- Job: fixed vertical fin under the tail of an underwater vehicle, to steady its heading. It needs at least 0.055 m² of side area.
- Datum: hull axis at the tail edge; y runs forward, heights run outward from the axis.
- Hull surface under the fin: about 85, 145 and 205 mm high at y 100, 200 and 350.
- A round steel spar, 19.9 mm in diameter, stands out of the hull at y 250 and ends at height 250. It has a groove 5.2 mm wide at height 218, with a floor diameter of 17.
- The hull has an 8.5 mm hole at y 110 for a locating dowel, 8 × 30 mm.
- Room: the cradle's deck lies at height 325.
- Load: 130 N sideways, from either side, at 2 m/s.
- Environment: sea water to 50 m, knocks on deck.
- Number: 1 a year.

The load comes from both sides, so the section is symmetrical: NACA 0012. At the spar the fin is about 42 mm thick, which leaves some 11 mm of wall on each side of a 20 mm bore.

I mill it from PVC plate. PVC doesn't corrode in the sea or against the steel spar, and at 130 N its strength isn't tested.

The root follows the hull with a 0.3 mm gap. The tip stands at 310 mm, 15 mm clear of the cradle's deck. The leading edge is swept 20 degrees. The trailing edge is 2.4 mm thick, because a true knife edge would chip in handling.

The bore takes about 80 mm of spar and ends 4 mm beyond it, so the spar's tip can't hold the fin off the hull. An M5 set screw from one face enters the groove and keeps the fin on. The dowel is pressed into a 7.97 mm reamed hole, 140 mm behind the spar, and stops the fin turning.

The part in build123d (millimetres):

```python
"""Lower fin."""

import math
from collections import namedtuple
from build123d import *

LENGTH, HALF_BREADTH, HALF_HEIGHT = 2000, 500, 300
TAIL_HALF_BREADTH, TAPER_LENGTH, NOSE_RADIUS = 200, 850, 180
PROFILE_TERMS = (1820, -3990, 5340, -2570)
SKIN = 4
CORE_EDGE, INNER = 3, 6  # half height of the core at its ends; distance from the core to the skin's inner face
OUTER = INNER + SKIN
FIN_TOP, FIN_BOTTOM, FIN_TIP_CHORD, FIN_SWEEP = 380, 310, 290, 20
FIN_THICKNESS, FIN_EDGE, FIN_ROOT_GAP = 0.12, 2.4, 0.3
SPAR_D = 20
SPAR_SEAT = 140
SPAR_LENGTH = 110
SPAR_GROOVE_Z = 218
FIN_DOWEL_Y = 110
TAIL_Y = 250
PORT_THREAD = 12.7
POWER_THREAD = 19.05
PITCH = {3: 0.5, 4: 0.7, 5: 0.8, 6: 1, 8: 1.25, 10: 1.5, 12: 1.5, PORT_THREAD: 1.27, 16: 2, POWER_THREAD: 1.5875}
PIN_GRIP = 0.03
DOWN = (0, 0, -1)
FLIP = Rot(180, 0, 0)
Bore = namedtuple("Bore", "place d depth tap thread pitch sink reamed", defaults=(0, 0, 0, 0, False))


def spot(at, out):
    """A place on a face, with z pointing out of it."""
    return Location(Plane(at, z_dir=out))


def lift(z):
    return Pos(0, 0, z)


def tapped(places, size, thread, under=0, pitch=None, through=0):
    """Tapped holes that start so far under the places; through: the wall that they pass."""
    pitch = pitch or PITCH[size]
    thread = thread or through + 2.5 * pitch
    steps = 20 if size - pitch <= 13 else 4  # stock drills to the millimetre
    return [Bore(p * lift(-under), round((size - pitch) * steps) / steps, max(thread + 2.5 * pitch, through + 1), size, thread, pitch) for p in places]


def drill(bores, lofted=False):
    """Cuts the holes, with their threads, countersinks and drill points, from the part being built. Lofted faces are cut with spline tools."""
    tools = []
    for b in bores:
        r = b.d / 2
        mouth = [(b.sink / 2 + 1, 1), (r, r - b.sink / 2)] if b.sink else [(b.tap / 2, 1), (b.tap / 2, -b.thread), (r, -b.thread)] if b.tap else [(r, 1)]
        section = Face(Wire.make_polygon([(x, 0, z) for x, z in [(0, 1), *mouth, (r, -b.depth), (0, -b.depth - 0.6 * r)]]))
        tools.append(Solid.revolve(section, 360, Axis.Z).moved(b.place))
    add([tool.transform_geometry(Matrix()) for tool in tools] if lofted else tools, mode=Mode.SUBTRACT)


def core(y):
    """Half breadth and half height of the core at a station."""
    along = min(max((y - OUTER) / (LENGTH - 2 * OUTER), 0), 1)
    taper, nose = max(1 - along * LENGTH / TAPER_LENGTH, 0), max(along * LENGTH - LENGTH + NOSE_RADIUS, 0)
    breadth = HALF_BREADTH - (HALF_BREADTH - TAIL_HALF_BREADTH) * taper ** 2 * (1.4 - 0.4 * taper) - NOSE_RADIUS + math.sqrt(NOSE_RADIUS ** 2 - nose ** 2)
    height = along * math.sqrt(1 - along) * sum(term * along ** k for k, term in enumerate(PROFILE_TERMS))
    return breadth - OUTER, CORE_EDGE + height * (HALF_HEIGHT - OUTER - CORE_EDGE) / HALF_HEIGHT


def section_points(y, offset, turns):
    """Points (x, z) of the section at y through the face that lies so far outside the core."""
    first, last = max(y - offset, OUTER), min(y + offset, LENGTH - OUTER)
    near = [(*core(u), math.sqrt(max(offset ** 2 - (u - y) ** 2, 0))) for u in (first + (last - first) * k / 200 for k in range(201))]
    (breadth, height), points = core(y + offset * (1 - 2 * y / LENGTH)), []
    for turn in turns:
        c, s = math.cos(turn), math.sin(turn)
        way = Vector(height * c, breadth * s).normalized()
        wx, wz = way.X, way.Y
        a, b, r = max(near, key=lambda n: math.hypot(n[0] * wx, n[1] * wz) + n[2])
        share = r / math.hypot(b * c, a * s)
        points.append(((a + share * b) * c, (b + share * a) * s))
    return points


def half_axes(y, offset=INNER):
    side, crown = section_points(y, offset, (0, math.pi / 2))
    return side[0], crown[1]


FIN_SCREW = spot((SPAR_D / 2 - 1.5 + 12, TAIL_Y, SPAR_GROOVE_Z), (1, 0, 0))
FIN_DOWEL = Pos(0, FIN_DOWEL_Y, round(half_axes(FIN_DOWEL_Y)[1]) - 4)


def fin_point(turn, z):
    """On the fin's +x face, which is to port under the hull, at a height: turn runs from 0 at the leading edge to 1 at the trailing edge."""
    chord, share = FIN_TIP_CHORD + (FIN_TOP - z) * math.tan(math.radians(FIN_SWEEP)), turn * abs(turn)
    naca = 0.2969 * turn - 0.126 * share - 0.3516 * share ** 2 + 0.2843 * share ** 3 - 0.1036 * share ** 4
    return Vector(5 * FIN_THICKNESS * chord * naca + FIN_EDGE / 2 * share, chord * (1 - share), z)


def fin_section(z):
    side = [fin_point(k / 16, z) for k in range(17)]
    points = [Vector(-p.X, p.Y, z) for p in side[:0:-1]] + side
    return Face(Wire([Edge.make_spline(points, parameters=list(range(33))), Edge.make_line(points[-1], points[0])]))


def fin_root():
    """The line of the fin's root, FIN_ROOT_GAP off the hull: (y, z)."""
    return [(y, half_axes(y, OUTER)[1] + FIN_ROOT_GAP) for y in (OUTER, 25, 50, 90, 140, 200, 260, 320, 380, 440)]


FIN_BORES = ([Bore(spot((0, TAIL_Y, SPAR_SEAT + 18), DOWN), SPAR_D, SPAR_LENGTH - 14), Bore(FIN_DOWEL * FLIP, 8 - PIN_GRIP, 32, reamed=True)]
             + tapped([FIN_SCREW], 5, 16, -2))


def fin_blank(reach):
    root = fin_root()
    with BuildPart() as part:
        loft([fin_section(0), fin_section(reach)], ruled=True)
        with BuildSketch(Plane.YZ):
            with BuildLine():
                Spline(*root)
                Polyline(root[-1], (root[-1][0], -1), (-1, -1), (-1, root[0][1]), root[0])
            make_face()
        extrude(amount=40, both=True, mode=Mode.SUBTRACT)
    return part.part


shape = fin_blank(FIN_BOTTOM)
bores = FIN_BORES

with BuildPart() as part:
    add(shape)
    drill(bores)

result = part.part
```
